A toy robot has a dummy wheel at each end of its barrel-shaped base. Design the upper half of that wheel; a lower half closes it at the level of the axis.

1. Axial places count from the toy's middle. The axis lies 47 mm above the floor, and the wheel must hang at least 3 mm clear.
2. The barrel's radius is 32.5, with an end flange of radius 34 from 41.4 to 43.0. The flange has a notch 2.2 wide at the top. The wheel holds the barrel's two halves together there.
3. A round lens closes the outer side. Its rim has a radius of 29.7 and lies from 61.05 to 62.3, with a notch 2.2 wide at the top; in front of the rim its radius is 28.4.
4. Two 2.3 mm tapping screws come up through the lower half at 49.5, 32 mm before and behind the axis. They clamp 5 mm above it.
5. The lower half has a tongue 1 mm high.
6. 200,000 a year.

It is a half shell that must trap two neighbours without screws of its own showing, so I mould it in black ABS, 1.5 mm thick. At a radius of 42 mm it looks like a proper wheel and clears the floor by 5.

The inner wall's opening has a radius of 32.7. It passes round the barrel but not over its flange, which it overlaps by 1.3 mm. The outer opening, at 28.5, lets the lens's dome through and keeps its rim inside; a rib behind the rim stops it from falling in. Two ribs 2 mm wide at the top enter the notches, so neither barrel nor lens can turn against the ring.

Both screw bosses hang from the roof and end 5 mm above the axis, with 1.9 mm pilots 17 mm deep. The seam has a rebate for the tongue. There the openings' edges lean by 3 degrees, so that the mould's steel closes on a slope and doesn't scrape.

The part in CadQuery (millimetres):

```python
"""Upper ring."""

import math
import cadquery as cq

THIN = 1.5  # the ring's wall
CORE_DRAFT = 0.6  # bosses, ribs and bores
SHUT_OFF = 3  # edges along which a mould's steel shuts on steel
GAP = 0.1  # between pieces that are fixed to each other
LIP_H = 1.0  # stepped seams
PILOT_D, BOSS_D = 1.9, 4.8
PILOT_DEEP = 17
RING = [(0, 39.2), (32.7, 39.2), (42, 40.3, 8), (42, 57, 7.6), (34.8, 59, THIN / 2), (34.3, 61), (29.8, 64.6), (0, 68)]  # radius, x
RING_INNER_R, RING_LENS_R = 32.7, 28.5
RING_RIB = [(27.8, 59.6), (35, 58.7), (33, 61.2), (27.8, 60.8)]  # behind the lens
RING_SCREW_X, RING_SCREW_Y, RING_SCREW_Z = 49.5, 32, 5
RING_KEY = 2.0


def slope(degrees):
    return math.tan(math.radians(degrees))


def section(z=0):
    """A workplane for (radius, x) profiles; it faces down."""
    return cq.Workplane(cq.Plane(origin=(0, 0, z), xDir=(0, 1, 0), normal=(0, 0, -1)))


def ring_profile(inset, z=0):
    """Half of the ring's section, its sides moved inward by inset, except the one on the axis."""
    corners = [cq.Vector(p[0], p[1]) for p in RING]
    sides = [(b - a).normalized() for a, b in zip(corners, corners[1:] + corners[:1])]
    profile = section(z).moveTo(0, RING[0][1] + inset)
    for k in range(1, len(RING)):
        a, b = sides[k - 1], sides[k]
        sine = a.cross(b).z
        by_b = inset if k < len(RING) - 1 else 0
        corner = corners[k] + (b * inset - a * by_b) * (1 / sine)
        if len(RING[k]) < 3:
            profile = profile.lineTo(corner.x, corner.y)
            continue
        radius = RING[k][2] - math.copysign(inset, sine)
        half = math.acos(a.dot(b)) / 2
        reach = radius * math.tan(half)
        start, end = corner - a * reach, corner + b * reach
        middle = corner + (b - a).normalized() * (radius * (1 / math.cos(half) - 1))
        profile = profile.lineTo(start.x, start.y).threePointArc((middle.x, middle.y), (end.x, end.y))
    return profile.close()


def ring_form(inset):
    """The upper half of the ring's body, about its own axis."""
    return ring_profile(inset).revolve(180, (0, 0, 0), (0, 1, 0))


def boss(at, length=60):
    """A screw boss, from its face toward the wall that it stands on."""
    r = BOSS_D / 2
    return cq.Workplane(obj=cq.Solid.makeCone(r, r + length * slope(CORE_DRAFT), length, cq.Vector(*at), cq.Vector(0, 0, 1)))


def pilot(at, depth):
    """The boss's cored hole, with a lead-in."""
    r = PILOT_D / 2
    return (
        cq.Workplane("XZ", origin=at)
        .polyline([(0, -0.1), (r + 0.3, -0.1), (r, 0.4), (r - depth * slope(CORE_DRAFT), depth), (0, depth)])
        .close()
        .revolve(360, (0, 0, 0), (0, 1, 0))
    )


def opening(r, x0, x1):
    """For the barrel or for the lens; at the seam its edges run out aslant."""
    lean = math.radians(SHUT_OFF)
    y, z, tip = r * math.cos(lean), r * math.sin(lean), r / math.cos(lean)
    return (
        cq.Workplane("YZ", origin=(x0, 0, 0))
        .moveTo(tip, 0)
        .lineTo(y, z)
        .threePointArc((0, r), (-y, z))
        .lineTo(-tip, 0)
        .lineTo(-y, -z)
        .threePointArc((0, -r), (y, -z))
        .close()
        .extrude(x1 - x0)
    )


screws = [(RING_SCREW_X, y, RING_SCREW_Z) for y in (RING_SCREW_Y, -RING_SCREW_Y)]

# the room inside, less the rib, the bosses and the keys
rib = section().polyline(RING_RIB).close().revolve(360, (0, 0, 0), (0, 1, 0))
cavity = ring_form(THIN).cut(rib)
cavity = (
    cavity.edges()
    .filter(lambda e: 58.5 < e.Center().x < 61.5 and 31 < e.BoundingBox().zmax < 34)  # where the rib meets the wall
    .fillet(THIN / 3)
)
for at in screws:
    cavity = cavity.cut(boss(at))

key_h = 45 - RING_INNER_R
key_grow = 2 * key_h * slope(CORE_DRAFT)
barrel_key = (
    cq.Workplane("XY", origin=((39 + 43.4) / 2, 0, RING_INNER_R))
    .rect(43.4 - 39, RING_KEY)
    .workplane(offset=key_h)
    .rect(43.4 - 39 + key_grow, RING_KEY + key_grow)
    .loft(ruled=True)
)  # keys it to the barrel
lens_key = (
    cq.Workplane("XY", origin=(62, 0, RING_LENS_R + 0.2))
    .rect(4, RING_KEY)
    .extrude(45 - RING_LENS_R - 0.2)
)  # keys the lens
cavity = cavity.cut(barrel_key).cut(lens_key)

# the stepped seam
rebate = (
    ring_profile(THIN / 2 - GAP / 2, LIP_H + GAP)
    .extrude(LIP_H + GAP + 1)
    .mirror("XZ", union=True)
)

ring = ring_form(0).cut(cavity).cut(rebate)
for at in screws:
    ring = ring.cut(pilot(at, PILOT_DEEP))
ring = ring.cut(opening(RING_INNER_R, 25, 42)).cut(opening(RING_LENS_R, 62, 82))

result = ring
```
